A ram lifts a hollow boom from below. Its eye turns on a cross pin in the boom, and that pin is the part to design.

- Boom: 40 mm wide outside, with two 4 mm walls and a reamed 8 mm hole through both.
- Ram eye: 12 mm wide, 8 mm bore, in the middle between the walls.
- Force: up to 435 N across the pin, while the eye swings slowly to and fro.
- The pin goes in from the side, after the boom and ram are in place, and comes out again for service with hand tools.
- It must not work its way out in either direction, and the walls are too thin for a set screw.
- Dust and damp.

The bores fix the diameter at 8 mm, so bending is what to check. With 218 N at each wall and the load spread over the 12 mm eye, the moment in the middle is 218 × 15 = 3,270 N mm. An 8 mm pin then sees about 66 MPa, which 303 stainless bears easily. It also turns well and doesn't rust in the eye.

I turn it and grind it to 7.97 mm, so that it slides through the reamed walls by hand. It is 40 mm long, flush with the boom on both sides, with 0.3 mm lead-ins.

Each end has an M4 thread, 10.5 mm deep. A screw with a washer wider than the hole then keeps the pin in from either side, and nothing is cut into the thin walls. The swinging eye can drag the pin round and work a screw loose, so both screws are set with medium-strength thread locker, which hand tools still undo. The drilled holes stop about 8 mm from the middle, outside the eye's 12 mm, so the most loaded part stays solid.

The model, in build123d:

```python
"""Lift pin."""

from build123d import *

PITCH = {2.5: 0.45, 3: 0.5, 4: 0.7, 5: 0.8, 6: 1.0}
LEAD_IN = 0.4
BOOM_W = 40
PIN_D = 8
PIN_THREAD = 10.5
DOWN = (Align.CENTER, Align.CENTER, Align.MAX)
Z = Vector(0, 0, 1)


def on(point, normal):
    """A place on a face, with z out of it."""
    return Plane(origin=point, z_dir=normal).location


def bore(d, depth, lead_in=0):
    Cylinder(d / 2, depth, align=DOWN, mode=Mode.SUBTRACT)
    if lead_in:
        Cone(d / 2, d / 2 + lead_in, lead_in, align=DOWN, mode=Mode.SUBTRACT)


def core_depth(d, depth):
    return depth + 2 * PITCH[d]


def tapped(d, depth):
    """A blind thread, with the tap drill running on below it."""
    bore(d, depth)
    bore(d - PITCH[d], core_depth(d, depth))


def contour(steps, inside=False, edge=LEAD_IN):
    """The (diameter, z) corners along steps of (diameter, from, to), with a lead-in on every edge that stands out."""
    way, corners = -1 if inside else 1, []
    for k, (d, z0, z1) in enumerate(steps):
        for z, into, other in ((z0, 1, steps[k - 1:k]), (z1, -1, steps[k + 1:k + 2])):
            rise = way * (d - other[0][0]) / 2 if other else 3 * edge
            c = min(edge, rise / 3) if d and rise >= 0.5 else 0
            corners += [(d - 2 * way * c, z), (d, z + into * c)][::into] if c else [(d, z)]
    return corners


def half_section(outside, inside=None):
    """The half section of a round piece from its (diameter, z) corners."""
    inside = inside or [(0, outside[0][1]), (0, outside[-1][1])]
    with BuildSketch(Plane.XZ) as section:
        with BuildLine():
            Polyline([(d / 2, z) for d, z in outside + inside[::-1]], close=True)
        make_face()
    return section.sketch


LIFT_PIN = contour([(PIN_D - 0.03, -BOOM_W / 2, BOOM_W / 2)], edge=0.3)

with BuildPart() as pin:
    revolve(half_section(LIFT_PIN), Axis.Z)
    with Locations((0, 0, LIFT_PIN[-1][1]), on((0, 0, LIFT_PIN[0][1]), -Z)):
        tapped(4, PIN_THREAD)

result = pin.part
```
